The piston runs in the 32 mm bore of an air cylinder, at up to 10 bar from either side. Take the rod's end face as zero. At the end of the outward stroke the front cover stands 3.7 mm ahead of it; at the end of the return the rear cover stands 5.8 mm behind it. A 2 mm air hole in the bore then begins 4 mm behind the rod's end, and no seal may reach it.

The piston carries:
- a two-way seal 32 × 24 × 2.2;
- a guide ring, 29 mm inside, 31.9 mm outside, 1.8 mm wide;
- a soft stop on each face: 21 mm across, with a rim 21.8 mm across and 0.7 mm thick at its back, 2.2 mm thick in all, to stand 1 mm proud.

The rod is 12 mm f7, with an O-ring recess 8.6 mm across in its end. A countersunk M5 screw holds it with 5 kN. Make 20,000 a year.

Between the covers, less the travel, there is 9.5 mm, and the soft stops take 1 mm at each end, so the piston is 7.5 mm long. The grooves fill it exactly: three 1 mm lands, 2.5 mm for the seal and 2 mm for the guide ring.

I turn it from 6061-T6 bar. The outside, both grooves and the rod's socket come in one chucking, so that rod and bore stay in line; the rear pocket and the countersink follow in a second. At 31.5 mm across, the piston stays 0.2 mm inside the guide ring all round.

The seal sits on the rod side and the guide ring behind it, ending at most 3.8 mm behind the rod's end, short of the air hole until a landing squeezes the soft stop. Each face has a pocket 1.2 mm deep with an undercut, into which the soft stop snaps. A 12 mm socket, 1.5 mm deep, centres the rod. That leaves 3.6 mm of metal for the countersink, and a flat floor for the O-ring.

The model, in build123d:

```python
"""Piston. Its face on the rod side is at z = 0, the rod's end face (the brief's zero) at z = 2.7; +z runs to the rear"""

from build123d import *

BORE = 32
LEAD = 0.3  # edges that go first into a bore
BREAK = 0.2  # edges of turned pieces
ROD_SIZE = 12
SCREW_HEAD = 11.2
SCREW_HOLE = 5.5  # in the piston
PISTON_D = BORE - 0.5
LAND = 1  # beside and between its two grooves
SEAL_ROOT, SEAL_SLOT = 24, 2.5
BAND_ROOT, BAND_SLOT = 29, 2
PISTON_L = 3 * LAND + SEAL_SLOT + BAND_SLOT
POCKET_D, POCKET_DEEP = 21, 1.2  # a bumper's seat in each face
CATCH_D, CATCH_L = 21.8, 0.7  # its undercut
SOCKET_DEEP = 1.5  # 12 H7, centres the piston on the rod
WEB = PISTON_L - 2 * POCKET_DEEP
FROM_BASE = (Align.CENTER, Align.CENTER, Align.MIN)
FROM_CORNER = (Align.MIN, Align.MIN)


def rims(part, diameter, z):
    """The circular edges of that diameter at that height."""
    return part.edges().filter_by(GeomType.CIRCLE).filter_by(lambda e: abs(2 * e.radius - diameter) < 1e-3 and abs(e.arc_center.Z - z) < 1e-3)


with BuildPart() as piston:
    Cylinder(PISTON_D / 2, PISTON_L, align=FROM_BASE)
    chamfer(piston.edges().filter_by(GeomType.CIRCLE), LEAD)
    with BuildSketch(Plane.XZ):
        with Locations((SEAL_ROOT / 2, LAND)):  # seal groove
            Rectangle(BORE / 2, SEAL_SLOT, align=FROM_CORNER)
        with Locations((BAND_ROOT / 2, 2 * LAND + SEAL_SLOT)):  # wear ring groove
            Rectangle(BORE / 2, BAND_SLOT, align=FROM_CORNER)
        with Locations((0, 0), (0, POCKET_DEEP + WEB)):  # bumper pockets
            Rectangle(POCKET_D / 2, POCKET_DEEP, align=FROM_CORNER)
        with Locations((0, POCKET_DEEP - CATCH_L), (0, POCKET_DEEP + WEB)):  # their undercuts
            Rectangle(CATCH_D / 2, CATCH_L, align=FROM_CORNER)
        with Locations((0, POCKET_DEEP)):  # the rod's socket
            Rectangle(ROD_SIZE / 2, SOCKET_DEEP, align=FROM_CORNER)
    revolve(axis=Axis.Z, mode=Mode.SUBTRACT)
    with Locations((0, 0, POCKET_DEEP + WEB)):
        CounterSinkHole(SCREW_HOLE / 2, SCREW_HEAD / 2, PISTON_L, 90)
    chamfer(rims(piston, ROD_SIZE, POCKET_DEEP), LEAD)
    chamfer(rims(piston, POCKET_D, 0) + rims(piston, POCKET_D, PISTON_L), BREAK)

result = piston.part
```
